- Job: joins the smoke duct of a cutting table to the pipe of the customer's filter.
- Datum: the centre of the duct's mouth, in the table's end wall.
- The mouth is 320 x 320 mm with 20 mm corners. The wall is 5 mm thick and has four M5 threads at ±175 mm both ways.
- A steel collar of 300 mm outside diameter, 5 mm wall and 80 mm length is welded to the outer face, on the centre. It weighs 2.9 kg.
- Air: 4,000 m³/h at 1,000 Pa of suction, with hot dust. The filter's pipe has its own supports.
- Room: the floor is 200 mm below the centre, and the table's corner 204 mm to one side.
- Needed: 30 a year.

Suction on the mouth is only 0.32² x 1,000 = 102 N, so strength decides little. The plate has to seal the square mouth, carry the collar and take a weld. S235 sheet of 3 mm does that, and a laser cuts it without tooling.

The plate is 380 mm square. It laps the mouth by 30 mm on each side and stays 10 mm off the floor. The four 5.5 mm holes sit in the corners of that lap, 15 mm outside the lines of the mouth's sides and 15 mm from the plate's edges. That is 29.5 mm from the mouth's rounded corners. Corners have an 8 mm radius.

The bore is 290 mm, the same as the collar's inside, so there is no step between plate and collar. The plate does stand into the square mouth, by 15 mm at the middle of each side and 73 mm in the corners, and some dust will settle behind it on the mouth's lower edge, which is 5 mm deep. At 4,000 m³/h the air passes the bore at about 17 m/s.

The part in CadQuery (millimetres):

```python
"""Duct flange.

The origin is on the floor under the middle of the table's end, 3 mm outside the wall; the mouth's centre is at x = -846, z = 200.
The face at y = -3 lies on the wall, and the collar is welded to the face at y = 0.
"""

import cadquery as cq

CLEAR = {3: 3.4, 4: 4.5, 5: 5.5, 6: 6.6, 8: 9, 10: 11, 12: 13.5, 16: 17.5, 22: 22.5}
TABLE_SHEET = 3
DUCT_CENTRE = (-846, 200)
DUCT_SCREWS = 2 * 175
DUCT_LID, DUCT_COLLAR = 380, (300, 5, 80)


def make_duct_lid():
    return (
        cq.Workplane("XZ", origin=(DUCT_CENTRE[0], 0, DUCT_CENTRE[1]))
        .rect(DUCT_LID, DUCT_LID)
        .extrude(TABLE_SHEET)
        .edges("|Y")
        .fillet(8)
        .faces(">Y")
        .workplane()
        .rect(DUCT_SCREWS, DUCT_SCREWS, forConstruction=True)
        .vertices()
        .hole(CLEAR[5])
    )


def make_duct_flange():
    return (
        make_duct_lid()
        .faces(">Y")
        .workplane(origin=(DUCT_CENTRE[0], 0, DUCT_CENTRE[1]))
        .hole(DUCT_COLLAR[0] - 2 * DUCT_COLLAR[1])
    )


result = make_duct_flange()
```
